- Closes the open rear end of a motor's brake housing, over the encoder's wiring. It comes off for service.
- Datum: motor axis and the housing's end face; angles anticlockwise from the right-hand horizontal, seen from behind the motor.
- The housing is 110 mm square, with 19 mm square notches in its corners.
- Its bore is 100 mm wide and 5 mm deep at this end, and takes an O-ring of 97 × 1.5 mm.
- Four open channels on a 112 mm circle, at 60°, 150°, 240° and 330°, lead to M5 threads that begin 67 mm inside.
- Wires loop up to 7.2 mm out of the housing.
- At most 40 mm may be added to the length.
- Indoor dust, IP40; warm, up to about 90 °C. No load but handling.
- One to a motor, 3,000 a year.

The wire loops set the depth: the floor lies 7.5 mm behind the joint, and a 2.5 mm wall makes the cover 10 mm thick. It is die-cast in A380, which stands the warmth and gives the long screws a firm seat.

A register 99.9 mm across and 4 mm high centres it in the housing. Its O-ring groove has a 97.6 mm root, so the 1.5 mm cord is squeezed to 1.2 mm. The register's inside is 94 mm wide, which leaves 1.8 mm of metal under the groove. Only the register and joint face are turned.

The outline follows the housing. Four 5.5 mm holes pass long M5 screws down the channels. The other four ears, and the rim beside all the ears, are cored from inside to the same 2.5 mm floor, which thins the casting there. The screwed ears and the middle of each side stay solid, 8 to 10 mm thick, so some pores must be expected in them.

The model, in CadQuery:

```python
"""Rear cover."""

from math import radians, tan
import cadquery as cq

FRAME = 110
COVER_T = 10
STOCK = 0.5  # on cast faces that are machined
TIE_PCD = 112
TIE_ANGLE = 30
HOUSING_SCREW_ANGLE = 90 - TIE_ANGLE
EAR_CORE_D = 7.5
REGISTER_D, REGISTER_H, REGISTER_PLAY = 100, 4, 0.1  # locates the cover in the brake housing
ORING_ROOT = 97.6
ORING_GROOVE_W = 2
HOUSING_ARM_W, HOUSING_NOTCH_R, HOUSING_EDGE_R = 72, 5, 0.8
COVER_WALL = 2.5
COVER_LIP_ID = 94
RIM_CORE_X, RIM_CORE_Y, RIM_CORE_W = 17.5, 51.7, 3
M5_CLEAR = 5.5


def slope(angle):
    return tan(radians(angle))


def level(z):
    return cq.Workplane("XY", origin=(0, 0, z))


def cross_section(arm, notch_r, edge_r):
    """The body's section: a square with notched corners."""
    return (
        cq.Sketch()
        .rect(FRAME, arm)
        .rect(arm, FRAME)
        .clean()
        .vertices("not (>X or <X or >Y or <Y)")
        .fillet(notch_r)
        .reset()
        .vertices(">X or <X or >Y or <Y")
        .fillet(edge_r)
        .reset()
    )


def register_corners(z, way):
    """A register with its O-ring groove, rising from the face at z along way (1 or -1)."""
    r, root, land = (REGISTER_D - REGISTER_PLAY) / 2, ORING_ROOT / 2, (REGISTER_H - ORING_GROOVE_W) / 2
    return [(x, z + way * h) for x, h in [(r, 0), (r, land), (root, land), (root, REGISTER_H - land), (r, REGISTER_H - land),
                                          (r, REGISTER_H - 0.4), (r - 0.4, REGISTER_H)]]


def cover_pockets(z, depth):
    """Core out the four ears without a screw, and the rim beside each ear"""
    return (
        level(z)
        .polarArray(TIE_PCD / 2, TIE_ANGLE, 360, 4)
        .circle(EAR_CORE_D / 2)
        .rarray(2 * RIM_CORE_X, 2 * RIM_CORE_Y, 2, 2)
        .slot2D(3 * RIM_CORE_W, RIM_CORE_W)
        .rarray(2 * RIM_CORE_Y, 2 * RIM_CORE_X, 2, 2)
        .slot2D(3 * RIM_CORE_W, RIM_CORE_W, 90)
        .extrude(depth, taper=3)
        .faces(">Z")
        .edges()
        .fillet(0.8)
    )


def cover_casting():
    face, nose = -STOCK, -REGISTER_H - STOCK
    floor = COVER_T - COVER_WALL
    body = (
        level(face)
        .placeSketch(cross_section(HOUSING_ARM_W, HOUSING_NOTCH_R, HOUSING_EDGE_R))
        .extrude(COVER_T - face, taper=2)
    )
    boss = level(nose).circle(REGISTER_D / 2 + STOCK).extrude(REGISTER_H)
    bore = (
        level(nose)
        .circle(COVER_LIP_ID / 2)
        .extrude(floor - nose, taper=3)
        .faces(">Z")
        .edges()
        .fillet(1.5)
    )
    screw_holes = (
        level(face)
        .polarArray(TIE_PCD / 2, HOUSING_SCREW_ANGLE, 360, 4)
        .circle(M5_CLEAR / 2 + slope(3) * (COVER_T - face))
        .extrude(COVER_T - face, taper=3)
    )
    return body.union(boss).cut(bore).cut(screw_holes).cut(cover_pockets(face, floor - face))


machined = (
    cq.Workplane("XZ")
    .polyline([(0, COVER_T + 1), (FRAME, COVER_T + 1), (FRAME, 0), *register_corners(0, -1), (0, -REGISTER_H)])
    .close()
    .revolve(360, (0, 0), (0, 1))
)

result = cover_casting().intersect(machined)
```
